The nose of a small quadcopter has a cheek on each side of its camera, and the left cheek needs a bumper that meets the wall first. From the craft's centre at ground level (x left, y aft, z up), the cheek's front face runs from y = -106, z = 26.5 through y = -104, z = 35.5 and y = -95.5, z = 47.9 to y = -88.5, z = 53.1. The cheek is printed in PA12 nylon and is about 6 mm wide, from x = 9.7 outward. Two 2.9 mm sockets in it run aft, with bottoms at (12.5, -102.3, 31.5) and (12.2, -96.2, 43). The camera swings inside x = 9.7, which must stay free. The craft weighs up to 250 g and flies dry; 100 of these bumpers are needed a year, and they need not come off again.

It never has to come off, so I bond it with toughened epoxy and give the joint two pegs. The pegs are 2.4 mm across and stand about 3.4 mm out of the bond face. Their tips touch the socket bottoms, which holds the bond faces 0.3 mm apart, and the 0.25 mm round each peg fills with epoxy and carries shear.

The outside carries on the cheek's rounded surface, so no edge is left to catch. It is about 4 mm thick at the nose and follows the cheek up and back to the brow. The inner side is flat at x = 9.7, level with the camera slot.

The piece is filament-printed in PETG. It stands nose up on supports, with the bond face and pegs down, in 0.1 mm layers so that the curved nose comes out smooth. The supported bond face is sanded before gluing in any case.

The part in build123d (millimetres):

```python
"""Cheek bumper left."""

import math
from collections import defaultdict
from functools import cache
from itertools import pairwise
from build123d import *

REAR_PAD_TOP = 64
LEAD_IN = 0.3
PLAY = 0.3  # a side, wherever a printed face meets a piece that must go in freely
OUT, IN, AFT, FORE, TOP, LOW = (1, 0, 0), (-1, 0, 0), (0, 1, 0), (0, -1, 0), (0, 0, 1), (0, 0, -1)
BODY = {
    "rib": dict(up=(1, -0.15, 0), end=("upper", 8, LOW), rows=[  # cheek, hood, and on round the battery to the rear pad
        (12, -95, 26, 23, 6), (12.5, -96.5, 33, 30, 7), (13, -93, 41, 20, 6), (13, -88, 49, 9.5, 5.5), (11, -83, 56, 5, 6),
        (7.5, -77, 59.5, 5, 10), (7.5, -65.5, 60.5, 5.5, 10), (12.5, -56, 60, 5.5, 7), (16.5, -45, 58.5, 6, 4.5),
        (23, -29, 52, 7, 4), (29, -16.5, 46, 7.5, 4), (29.5, -2, 41.5, 7, 4), (28.5, 13, 38.5, 6, 4.5),
        (27, 24, 41.5, 6, 5), (32.5, 27.5, 49, 5.5, 5.5)]),
    "hood": dict(across=True, start=("rib", 5, IN), end=("rib", 5, IN), rows=[]),
    "chin": dict(across=True, start=("rib", 0, IN), end=("rib", 0, IN), rows=[(5, -96, 26, 19, 5)]),
    "upper": dict(start=("rib", 1, AFT), rows=[  # long strut from the cheek to the rear pad
        (17.5, -77, 44, 5.5, 6.5), (18.5, -71, 48.5, 5.5, 6), (20, -62, 52, 5.5, 6.5), (24, -46.5, 54.5, 5.5, 6.5),
        (29.5, -29, 57, 5, 5.5), (32.5, -12, 57.5, 4.5, 5.5), (37, 4, 58, 4.5, 5.5), (41.5, 20, 58.5, 4.5, 5.5),
        (47.5, 35, 58, 5, 5.5), (53, 47, 57.5, 5.5, 6.5), (55, 52, 58, 9, 9.5), (56.5, 56, 58, 9, 9.5)]),
    "web": dict(start=("rib", 8, OUT), end=("upper", 3, IN), rows=[]),
    "arm": dict(start=("rib", 0, OUT), rows=[  # from the nose to the front pad
        (22, -88, 30.5, 14, 7), (30, -81.5, 29, 16, 8), (39, -74, 26.5, 15, 7), (47, -68, 25.5, 13, 6.5),
        (52.5, -63, 25.5, 14, 8.5), (56.5, -59.5, 25.5, 11, 8.5)]),
    "arch": dict(across=True, rows=[  # links the rear pads and dips to the tail
        (57, 59, 58, 10, 9.5), (54, 63, 58, 11, 9.5), (51, 67, 57.5, 8.5, 7), (44.5, 74, 56, 10.5, 7), (33.5, 81.5, 54, 11, 7.5),
        (21.5, 88.5, 50, 11, 8), (13, 94, 45.5, 9.5, 8.5), (6, 98, 41.5, 8, 8.5)]),
    "stem": dict(middle=True, end=("arch", 7, FORE), rows=[
        (0, 32, 65.5, 9, 4.5), (0, 46, 62.5, 13, 4.5), (0, 59, 58, 7, 4), (0, 71, 54.5, 5, 4), (0, 83, 49.5, 5.5, 5)]),
    "fork": dict(up=OUT, start=("stem", 0, OUT), end=("rail", 2, TOP), rows=[
        (13.5, 21, 64.5, 4, 7.5), (17, 6.5, 61.5, 4.5, 7), (19, -5.5, 53.5, 5, 6.5), (21, -16, 43, 6.5, 6.5), (24, -24, 33, 7, 7)]),
    "keel": dict(end=("arch", 6, LOW), rows=[  # from the front pad to the tail
        (56.5, -55, 25.5, 5, 5), (53.5, -50, 26, 5, 5.5), (48, -38, 28, 5, 5.5), (42, -24, 29.5, 4.5, 5.5),
        (39, -16, 30, 4.5, 5.5), (33.5, 0, 30, 4.5, 5.5), (27.5, 23.5, 28.5, 4.5, 5.5), (23.5, 45, 28, 4.5, 5.5),
        (19.5, 62.5, 30, 4.5, 5.5), (14.5, 77, 32, 4.5, 5.5), (11.5, 87, 35, 5, 5.5)]),
    "rail": dict(start=("arm", 0, AFT), end=("keel", 7, LOW), rows=[  # edge of the floor
        (24, -69, 25.5, 4.5, 4.5), (25, -56, 25, 4.5, 5.5), (26, -42, 24.5, 5.5, 5), (26, -27, 22, 5.5, 5), (25, -15, 19, 5, 5),
        (24.5, 0, 18.5, 5, 5), (22, 16, 18.5, 5, 5), (19, 31, 19, 4.5, 4.5), (18.5, 42, 21.5, 4, 4)]),
    "post": dict(across=True, up=AFT, start=("rail", 1, IN), end=("rail", 1, IN), rows=[  # carries the battery's front, and its load in a crash
        (19.5, -44, 30.5, 4, 7), (15.5, -42, 35, 4, 6), (9.5, -40, 36.5, 4, 6), (4, -39, 35.5, 4, 7)]),
    "cradle": dict(across=True, start=("rib", 12, IN), end=("rib", 12, IN), rows=[  # carries its rear
        (20, 24, 38.5, 9, 4), (13, 27, 38.5, 9, 4), (5, 28, 38.5, 9, 4)]),
    "sill": dict(start=("rib", 0, AFT), rows=[
        (11, -73, 27, 4.5, 4.5), (9.5, -62, 24, 4.5, 4), (9.5, -48, 19.5, 4.5, 4), (10, -35, 18, 5, 4), (10, -24, 18, 5, 4)]),
    "brace": dict(start=("sill", 1, OUT), end=("rail", 0, IN), rows=[(15, -57, 22.5, 4, 3), (19, -60, 24, 4, 3)]),
    "tie": dict(start=("rail", 3, OUT), end=("keel", 2, IN), rows=[(32, -22, 23.5, 4, 3.5), (37.5, -27, 27, 4, 3.5)]),
}
CAGE = 0.535  # a control point's distance from the middle, as a share of the section's size
SEAM = 0.1  # at the fork's legs and stem, where screws draw it shut
BOND_LINE = 0.3  # toughened epoxy, on faces that are sanded, degreased and flamed
CHEEK_SEAM = [(-112, 26), (-106, 26.5), (-105.6, 31), (-104, 35.5), (-100.7, 41.5), (-95.5, 47.9), (-88.5, 53.1), (-90, 56)]  # y, z
CHEEK_SPAN = (7, 22)  # x
TAIL_SEAM = [(28, 95), (24, 89), (13, 95.2), (4, 98.4)]  # x, y
TAIL_SEAM_LOW = 33
STEM_SEAM = [(49, 56), (49.5, 61), (57.5, 58.6), (58, 64)]  # y, z
STEM_SPAN = (-9, 9)  # x
LEG_LEDGE, LEG_FLAT_TOP, LEG_FLAT_DEPTH = 32, 38, 3  # a low wall locates each leg; the leg's flat runs on above it, to pass the ribs
LEG_SEAM = [(-39, LEG_LEDGE), (-38, 26.2), (-31, 26.2), (-26, 28.2), (-23, 26.2), (-20, LEG_LEDGE)]  # y, z
LEG_SPAN = (17, 26.4)  # x
PEG_D = 2.4
PEGS = {  # left side: the way that the zone comes off, the room ahead of its pegs, then each peg's tip and length
    "front": (LOW, 0, [((52.6, -81, 29.3), 2.3), ((101.4, -40, 35), 2.3), ((97.2, -20.3, 39.5), 2.3)]),  # undercut keys, whose tips set the height
    "rear": (AFT, PLAY, [((85.3, -8, 37.6), 5), ((53, 77.5, 56.9), 8)]),
    "cheek": (FORE, 0, [((12.5, -102.3, 31.5), 4.3), ((12.2, -96.2, 43), 4.3)]),  # these and the tail's set the bond line
    "tail": (AFT, 0, [((11, 92.7, 45), 5)]),
}
CAMERA_AT = (0, -95.5, 37)
CAMERA_W = 19
LENS_D = 14
CAMERA_SLOT, CAMERA_SWING, CHIN_LIP = 19.4, 11, 10.2
CHIN_DRAIN = (3.2, 11, 4)  # a slot beside each cheek, under the camera


def sections(rows, up):
    """Four control points round each row, square to the strut's path."""
    centres = [Vector(row[:3]) for row in rows]
    runs = [(b - a).normalized() for a, b in pairwise(centres)]
    for centre, row, before, after in zip(centres, rows, runs[:1] + runs, runs + runs[-1:]):
        along = (before + after).normalized()
        high = (up - along * along.dot(up)).normalized()
        wide = along.cross(high)
        yield [centre + (wide * a * row[3] + high * b * row[4]) * CAGE for a, b in ((1, 1), (-1, 1), (-1, -1), (1, -1))]


def walls(a, b):
    """The four panels between two sections."""
    return [(a[k - 1], a[k], b[k], b[k - 1]) for k in range(4)]


def cage(struts, sides):
    """Control points and panels of the struts. A branch grows out of one panel of its parent, so that every fork blends."""
    points, rings, panels = [], {}, []
    flip = lambda v, side: (v[0] * (side or 1), *v[1:])
    middle = lambda corners: sum((points[k] for k in corners), Vector()) / len(corners)
    for name, strut in struts.items():
        for side in (0,) if strut.get("across") or strut.get("middle") else sides:
            rows = [flip(row, side) for row in strut["rows"]]
            rows += [flip(row, -1) for row in reversed(rows)] if strut.get("across") else []
            rings[name, side] = []
            for section in sections(rows, Vector(flip(strut.get("up", TOP), side))):
                rings[name, side].append(list(range(len(points), len(points) + 4)))
                points += section
            panels += [panel for a, b in pairwise(rings[name, side]) for panel in walls(a, b)]

    def opening(parent, span, way, side):
        own = rings.get((parent, side)) or rings[parent, 0]
        span = len(own) - 2 - span if side < 0 and struts[parent].get("across") else span
        centre = middle(own[span] + own[span + 1])
        panel = max(walls(own[span], own[span + 1]), key=lambda p: (middle(p) - centre).normalized().dot(Vector(flip(way, side))))
        panels.remove(panel)
        return list(panel)

    def blend(a, b):
        turns = [way[k:] + way[:k] for way in (b, b[::-1]) for k in range(4)]
        panels.extend(walls(a, min(turns, key=lambda c: sum((points[p] - points[q]).length ** 2 for p, q in zip(a, c)))))

    for (name, side), own in rings.items():
        strut = struts[name]
        hands = (1, -1) if strut.get("across") else (side, side)
        first, last = (opening(*strut[end], hand) if end in strut else None for end, hand in zip(("start", "end"), hands))
        if not own:
            blend(first, last)
        for ring, mouth in zip(own[:1] + own[-1:], (first, last)):
            blend(ring, mouth) if mouth else panels.append(tuple(ring))
    return points, panels


def skin(struts, sides=(1, -1)):
    """The smooth solid that the cage controls: one bicubic face for each panel."""
    points, panels = cage(struts, sides)
    meeting, inner, near = defaultdict(int), {}, defaultdict(list)
    for corner in (corner for panel in panels for corner in panel):
        meeting[corner] += 1
    for panel in panels:
        for k in range(4):
            corner, a, far, b = (panel[(k + step) % 4] for step in range(4))
            pole = (points[corner] * meeting[corner] + (points[a] + points[b]) * 2 + points[far]) / (meeting[corner] + 5)
            inner[panel, corner] = pole
            for key in (corner, (corner, a), (corner, b)):
                near[key].append(pole)
    rim = {key: sum(poles, Vector()) / len(poles) for key, poles in near.items()}
    faces = []
    for panel in panels:
        a, b, c, d = panel
        faces.append(Face.make_bezier_surface([
            [rim[a], rim[a, b], rim[b, a], rim[b]],
            [rim[a, d], inner[panel, a], inner[panel, b], rim[b, c]],
            [rim[d, a], inner[panel, d], inner[panel, c], rim[c, b]],
            [rim[d], rim[d, c], rim[c, d], rim[c]]]))
    return Solid(Shell(faces))


def both_halves(half):
    """A closed outline from its left half."""
    return half + [(-x, y) for x, y in reversed(half)]


def outline(plane, corners, radius=0):
    with BuildSketch(plane) as sketch:
        with BuildLine():
            Polyline(corners, close=True)
        make_face()
        if radius:
            fillet(sketch.vertices(), radius)
    return sketch.sketch


def prism(plane, corners, start, end, radius=0):
    """An outline drawn out along its plane's normal."""
    with BuildPart() as part:
        extrude(outline(plane.offset(start), corners, radius), amount=end - start, dir=plane.z_dir)
    return part.part


def turned(profile):
    """A solid of revolution about z, from its (radius, z) corners."""
    with BuildPart() as part:
        revolve(outline(Plane.XZ, profile), axis=Axis.Z)
    return part.part


def seam(plane, line, start, end, width=SEAM):
    """The gap along a polyline."""
    runs = [(Vector(b) - Vector(a)).normalized() for a, b in pairwise(line)]
    normals = [(a + b).normalized().cross(Vector(TOP)) * (width / (a + b).length) for a, b in zip(runs[:1] + runs, runs + runs[-1:])]
    left, right = ([(x + n.X * way, y + n.Y * way) for (x, y), n in zip(line, normals)] for way in (1, -1))
    return prism(plane, left + right[::-1], start, end)


def other_side(part):
    return part.mirror(Plane.YZ)


def flipped(vector, side):
    return Vector(vector[0] * side, *vector[1:])


def pegs(zone, sides=(1,)):
    way, _, rows = PEGS[zone]
    radius = PEG_D / 2
    peg = lambda length: turned([(0, 0), (radius - LEAD_IN, 0), (radius, LEAD_IN), (radius, length), (0, length)])
    return [peg(length).moved(Location(Plane(flipped(tip, side), z_dir=way))) for side in sides for tip, length in rows]


def camera_room():
    """The slot between the cheeks, in which the camera swings; the chin ends just ahead of it."""
    _, y, z = CAMERA_AT
    lip = z - LENS_D / 2
    with BuildPart() as room:
        with BuildSketch(Plane.YZ):
            with Locations((y, z)):
                Circle(CAMERA_SWING)
                with Locations((-CAMERA_SWING, lip - z)):
                    Rectangle(2 * CAMERA_SWING, 2 * CAMERA_SWING + 3, align=(Align.CENTER, Align.MIN))
                with Locations((-CHIN_LIP, 0)):
                    Rectangle(CAMERA_SWING, 3 * CAMERA_SWING, align=(Align.MAX, Align.CENTER))
        extrude(amount=CAMERA_SLOT / 2, both=True)
        with Locations((0, y, z - CAMERA_SWING)), GridLocations(CAMERA_SLOT - CHIN_DRAIN[0], 0, 2, 1):
            Box(*CHIN_DRAIN)
    return room.part


@cache
def body_zones():
    """Hood, struts and arches, parted at the seams; largest first: skeleton, fork, then the bumpers."""
    flat, (toe, _), (heel, _) = LEG_SPAN[1] - SEAM, LEG_SEAM[0], LEG_SEAM[-1]
    above = [(toe, LEG_LEDGE), (heel, LEG_LEDGE), (heel, LEG_FLAT_TOP), (toe, LEG_FLAT_TOP)]
    leg_wall = prism(Plane.YZ, LEG_SEAM, flat, LEG_SPAN[1]) + prism(Plane.YZ, above, flat, flat + LEG_FLAT_DEPTH)
    seams = [seam(Plane.YZ, CHEEK_SEAM, *CHEEK_SPAN, BOND_LINE), seam(Plane.YZ, LEG_SEAM, *LEG_SPAN) + leg_wall]
    with BuildPart() as body:
        add(skin(BODY))
        add(camera_room(), mode=Mode.SUBTRACT)
        add(seams + [other_side(s) for s in seams], mode=Mode.SUBTRACT)
        add([seam(Plane.YZ, STEM_SEAM, *STEM_SPAN), seam(Plane.XY, both_halves(TAIL_SEAM), TAIL_SEAM_LOW, REAR_PAD_TOP, BOND_LINE)], mode=Mode.SUBTRACT)
    return body.solids().sort_by(SortBy.VOLUME, reverse=True)


def zone_at(x, y):
    """The zone of the body whose middle lies nearest to a place in plan."""
    return min(body_zones()[1:], key=lambda zone: math.dist((x, y), tuple(zone.center())[:2]))


with BuildPart() as bumper:
    add([zone_at(CAMERA_W / 2, CAMERA_AT[1]), *pegs("cheek")])

result = bumper.part
```
